Please design the floor and two long side walls of a liquid-tight steel drum sump. Datum: middle of the wetted floor, x lengthwise, z up.

- Two flat 3 mm end walls stand on the floor and close the ends. They lean out 7 degrees, with outer faces at x = ±375 at the floor and ±421 at the rim, z = 372. They are 717.5 mm wide at the bottom and 809 at the top, with 3.6 mm lower corner radii.
- Four castor mounts, 135 x 110 mm, sit under the floor at x = ±300, y = ±301. Each brings up to 2.8 kN.
- The loose deck has skirts with inner faces at y = ±410.6, reaching 20 mm below the rim. Leave them 2 to 5 mm.

It may hold 200 litres at 1.7 kg/l, indoors, with oil and coolant. Keep it under 32 kg. We need 1,000 a year.

Every joint below the rim is a possible leak, so floor and sides are one piece: a laser-cut S235 blank with two folds from edge to edge. The only seams left are those round the end walls.

The sides lean out 7 degrees to follow the end walls' edges, and reach 815 mm across at the rim. That leaves about 3 mm to the deck's skirts. The inside bend radius is 3.5 mm, which the end walls' 3.6 mm corners clear.

The body's ends lean too, and run 4 mm past the end walls. This ledge takes a continuous fillet weld from outside.

Sheet of 3.04 mm gives about 27 kg; 4 mm would give 36 and miss the limit. The floor is 723 mm wide underneath, so the castor mounts end at the foot of the side walls, which stiffen it there. There is no hole or drain. The top corners are rounded by 2 mm, and the welded sump is powder coated.

The part in FreeCAD (millimetres):

```python
"""Sump body. The origin is the middle of the floor's underside, 3.04 mm below the wetted floor, the brief's datum."""

from math import cos, radians, sin, tan

import FreeCAD as App
import Part
from FreeCAD import Vector

LENGTH, WIDTH, HEIGHT = 850, 815, 375  # the side walls rise to full height behind the deck's skirts
LEAN = 7  # of all four walls
SHEET, BEND_R = 3.04, 3.5  # 11 gauge; one radius for all bends
CORNER_R = 2  # on the top corners
SLOPE = tan(radians(LEAN))
FLOOR_LENGTH, FLOOR_WIDTH = LENGTH - 2 * HEIGHT * SLOPE, WIDTH - 2 * HEIGHT * SLOPE

OUTER_R = BEND_R + SHEET
BEND_Y = FLOOR_WIDTH / 2 - OUTER_R * tan(radians(45 - LEAN / 2))  # axis of the bends
MIDDLE = (LEAN + 90) / 2  # of a bend, between wall and floor

# top of the wall's inner face, square to the outer one
inner_top = WIDTH / 2 - SHEET * cos(radians(LEAN))
inner_height = HEIGHT + SHEET * sin(radians(LEAN))

profile_x = -LENGTH / 2 - SHEET


def bend(side, radius, angle):
    """Point on the bend at one side (-1 or 1), at an angle below the horizontal."""
    return Vector(
        profile_x,
        side * (BEND_Y + radius * cos(radians(angle))),
        OUTER_R - radius * sin(radians(angle)),
    )


def trapezoid(bottom, top, height):
    points = [(-bottom / 2, 0), (bottom / 2, 0), (top / 2, height), (-top / 2, height)]
    points.append(points[0])
    return Part.Face(Part.makePolygon([Vector(x, -WIDTH, z) for x, z in points]))


ends = trapezoid(FLOOR_LENGTH, LENGTH + 2 * SHEET * SLOPE, HEIGHT + SHEET).extrude(
    Vector(0, 2 * WIDTH, 0)
)

outer_left = Vector(profile_x, -WIDTH / 2, HEIGHT)
outer_right = Vector(profile_x, WIDTH / 2, HEIGHT)
inner_right = Vector(profile_x, inner_top, inner_height)
inner_left = Vector(profile_x, -inner_top, inner_height)

profile = [
    # outer face
    Part.LineSegment(outer_left, bend(-1, OUTER_R, LEAN)),
    Part.Arc(bend(-1, OUTER_R, LEAN), bend(-1, OUTER_R, MIDDLE), bend(-1, OUTER_R, 90)),
    Part.LineSegment(bend(-1, OUTER_R, 90), bend(1, OUTER_R, 90)),
    Part.Arc(bend(1, OUTER_R, 90), bend(1, OUTER_R, MIDDLE), bend(1, OUTER_R, LEAN)),
    Part.LineSegment(bend(1, OUTER_R, LEAN), outer_right),
    # inner face
    Part.LineSegment(outer_right, inner_right),
    Part.LineSegment(inner_right, bend(1, BEND_R, LEAN)),
    Part.Arc(bend(1, BEND_R, LEAN), bend(1, BEND_R, MIDDLE), bend(1, BEND_R, 90)),
    Part.LineSegment(bend(1, BEND_R, 90), bend(-1, BEND_R, 90)),
    Part.Arc(bend(-1, BEND_R, 90), bend(-1, BEND_R, MIDDLE), bend(-1, BEND_R, LEAN)),
    Part.LineSegment(bend(-1, BEND_R, LEAN), inner_left),
    Part.LineSegment(inner_left, outer_left),
]

body = Part.Face(Part.Wire([curve.toShape() for curve in profile]))
body = body.extrude(Vector(LENGTH + 2 * SHEET, 0, 0)).common(ends).Solids[0]

# short edges across the tops of the side walls
corners = [
    edge
    for edge in body.Edges
    if edge.BoundBox.ZMin > HEIGHT - 1 and edge.BoundBox.YLength > SHEET / 2
]
body = body.makeFillet(CORNER_R, corners)

result = body
Part.show(result)
```
